Behind a column that rises and sinks, a rack and its pinion must be screened from hands and falling scale. The pinion sits in a fixed drum of 100 mm diameter that is wider than the hood and has its axis 52 mm behind the column's rear face; relative to the column's middle it travels from 83 mm above to 141 mm below. The part is welded between two open C-shaped cheeks, 5 mm thick and 70 mm apart over their outsides, and at the top to a 5 mm foot plate on the column. The cheeks reach 140 mm back, from 138 mm below the column's middle to 178 mm above. 400 a year.

Since the drum passes through the hood's sides, only the top, the back and part of the bottom can be closed. One strip of 2 mm DC01, 60 mm wide, does all three: it fits between the cheeks, which stiffen its edges.

The top runs forward to the foot plate and keeps scale off the rack. The back stands 140 mm from the column. Below, the strip turns forward by only 32 mm. At the top of the stroke the drum leaves through the bottom, and its rear side lies 102 mm behind the column; the strip's end is at 108 mm, so 6 mm remain.

Against hands the hood is therefore not enough: it screens only from behind and above. Where a drum of 100 mm passes through the sides, a hand can reach the rack too, and as the column nears the top of its stroke the strip's end can crush a finger against the drum. No strip can close these gaps, so the backgauge may run only behind a rear gate on the press that stops the drives when it is opened. The gate is asked of the press's designer: it closes the whole rear opening between the press's frames, 1940 mm wide, and its switch opens the drives' safety relay, which keeps them off until the gate is shut and they are switched on again by hand, from outside it. The drives stop within 0.2 s, and in that time a hand at 1.6 m/s covers 320 mm. The lift's motor moves back and forth with the hood and reaches 136 mm farther back, so the gate stands at least 320 + 136 = 456 mm behind the hood's rearmost position.

The blank is a laser-cut rectangle. Its two corners are rolled to outside radii of 30 mm at the top and 18 mm at the foot. There is no hole in it, as it is held by welds alone.

The model, in FreeCAD:

```python
"""Hood. Covers rack and pinion from behind. Origin: on the column's rear face, 20 above its middle."""

import math

import FreeCAD as App
import Part
from FreeCAD import Vector

SHEET = 2
HOOD_W = 70
HOOD_DEPTH = 140
HOOD_UP = 158
HOOD_DOWN = 158
HOOD_RETURN = 32
HOOD_R = 30
HOOD_FOOT_R = 18
HOOD_PLATE_T = 5

X = HOOD_PLATE_T - HOOD_W / 2


def side(inset):
    """The edges along one side of the sheet, from foot to top, and their two end points."""
    back, bottom, top = inset - HOOD_DEPTH, inset - HOOD_DOWN, HOOD_UP - inset
    foot_r, top_r = HOOD_FOOT_R - inset, HOOD_R - inset
    k = 1 - math.sqrt(0.5)
    start = Vector(X, HOOD_RETURN - HOOD_DEPTH, bottom)
    a = Vector(X, back + foot_r, bottom)
    b = Vector(X, back, bottom + foot_r)
    c = Vector(X, back, top - top_r)
    d = Vector(X, back + top_r, top)
    end = Vector(X, -HOOD_PLATE_T, top)
    edges = [
        Part.LineSegment(start, a).toShape(),
        Part.Arc(a, Vector(X, back + k * foot_r, bottom + k * foot_r), b).toShape(),
        Part.LineSegment(b, c).toShape(),
        Part.Arc(c, Vector(X, back + k * top_r, top - k * top_r), d).toShape(),
        Part.LineSegment(d, end).toShape(),
    ]
    return edges, start, end


outer, outer_start, outer_end = side(0)
inner, inner_start, inner_end = side(SHEET)
top_end = Part.LineSegment(outer_end, inner_end).toShape()
foot_end = Part.LineSegment(inner_start, outer_start).toShape()
section = Part.Face(Part.Wire([*outer, top_end, *inner[::-1], foot_end]))
hood = section.extrude(Vector(HOOD_W - 2 * HOOD_PLATE_T, 0, 0))

result = hood
Part.show(result)
```
